- The part turns against a fixed grid at a meat grinder's outlet and shears off the food that comes through.
- Measure from the grid's outer face, outward.
- Grid: six windows between radii 12.2 and 19.8 mm, in a flat face 50 mm across.
- Driving screw: two shoulders at 0.05 mm from the grid, on a 17.7 mm pilot. From there two flats, 11 mm apart, run for 8.95 mm; an M8 stud follows, ending 33 mm from the grid.
- A hand nut with a 15.5 mm seat clamps the part on those shoulders.
- Torque in a jam: 36.8 Nm. Speed: up to 80 rpm.
- Food thrust presses it on the grid; the face must stay sharp for ten years of home use.
- Room: 31 mm of radius, above a bowl.
- Wet, salty food, washed by hand. We need 50,000 a year.

Long-lasting edges need a hardened steel, so I take 42CrMo4. Nineteen narrow gaps and a keyed socket would be slow to machine in each piece. Investment casting forms them together, and only the two end faces are ground. Grinding comes after tinning, so the cutting edges are bare and sharp.

At 49 mm across, the teeth cover the windows fully. Each gap widens from 1.8 mm at radius 11.5 mm to about 5.5 mm at the rim, so the pieces clear themselves outward. The crown thins toward the rim, where the gaps break through.

The socket's flats are 11.25 mm apart, which leaves 0.25 mm of play for fitting by hand. It is 10 mm deep against 8.95 mm of flats, so the face seats on the shoulders before the socket's floor can touch. The hub is 33 mm across and 13 mm thick, and its flat outer face takes the nut.

The part in FreeCAD (millimetres):

```python
"""Cutter. A crown of teeth on a keyed hub. Its gaps widen outward, so that they clear themselves.

X runs outward along the axis from the cutting face, which sits 0.05 mm from the grid's outer face.
"""

from math import radians, sqrt, tan
import FreeCAD as App
import Part
from FreeCAD import Vector

LEAN = tan(radians(2))  # draft
CHAMFER = 0.8
JOURNAL_D = 18
FLATS = 11
CUTTER_D, CUTTER_T, CROWN_T, CUTTER_HUB_D, TEETH = 49, 13, 9, 33, 19
GAPS = [(11.5, 1.8, 5), (25.5, 5.8, 7)]  # radius, width and depth at both ends of a tooth gap
SOCKET_L, SOCKET_R, KEY_PLAY, STUD_HOLE_D = 10, 0.6, 0.25, 8.6


def key_outline(x, play=0):
    """The pilot with its two driving flats; with play, the cutter's socket."""
    r, h = JOURNAL_D / 2 + play, (FLATS + play) / 2
    w = sqrt(r**2 - h**2)
    a, b, c, d = Vector(x, -w, -h), Vector(x, w, -h), Vector(x, w, h), Vector(x, -w, h)
    return Part.Wire([
        Part.LineSegment(a, b).toShape(),
        Part.Arc(b, Vector(x, r, 0), c).toShape(),
        Part.LineSegment(c, d).toShape(),
        Part.Arc(d, Vector(x, -r, 0), a).toShape(),
    ])


def tangent_arc(start, tangent, end):
    """An arc that leaves start along the tangent and runs to end."""
    chord = end - start
    along = Vector(tangent).normalize()
    across = Vector(chord).normalize()
    middle = start + (along + across) * (chord.Length / (2 * (1 + along.dot(across))))
    return Part.Arc(start, middle, end).toShape()


def cutter_crown(stock=0):
    hub_r, rim_r = CUTTER_HUB_D / 2, CUTTER_D / 2
    points = [
        (CROWN_T, hub_r + CHAMFER), (CROWN_T + CHAMFER, hub_r), (CUTTER_T - CHAMFER, hub_r),
        (CUTTER_T + stock, hub_r - CHAMFER - stock), (CUTTER_T + stock, 0), (-stock, 0), (-stock, rim_r), (1, rim_r),
    ]
    back = [Vector(x, r, 0) for x, r in points]
    arc = tangent_arc(back[-1], Vector(1, -LEAN, 0), back[0])
    outline = Part.Wire(Part.makePolygon(back).Edges + [arc])
    return Part.Face(outline).revolve(Vector(0, 0, 0), Vector(1, 0, 0), 360)


stock = 0

arches = []
for r, width, depth in GAPS:
    flank = [(-1, width / 2), (0.6 * depth, width / 2), (1.2 * depth, width / 5)]
    poles = [Vector(x, r, z) for x, z in flank + [(x, -z) for x, z in flank[::-1]]]
    curve = Part.BezierCurve()
    curve.setPoles(poles)
    arches.append(Part.Wire([curve.toShape(), Part.LineSegment(poles[-1], poles[0]).toShape()]))
gap = Part.makeLoft(arches, True)

socket = Part.Face(key_outline(-stock, KEY_PLAY)).extrude(Vector(SOCKET_L + stock, 0, 0))
# all edges but those of the socket's mouth
socket = socket.makeFillet(SOCKET_R, [e for e in socket.Edges if e.CenterOfMass.x > -stock + 1])
stud_hole = Part.makeCylinder(STUD_HOLE_D / 2, CUTTER_T + stock, Vector(0, 0, 0), Vector(1, 0, 0))

part = cutter_crown(stock)
for k in range(TEETH):
    part = part.cut(gap.rotated(Vector(0, 0, 0), Vector(1, 0, 0), 360 * k / TEETH))

result = part.cut(socket).cut(stud_hole).removeSplitter()
Part.show(result)
```
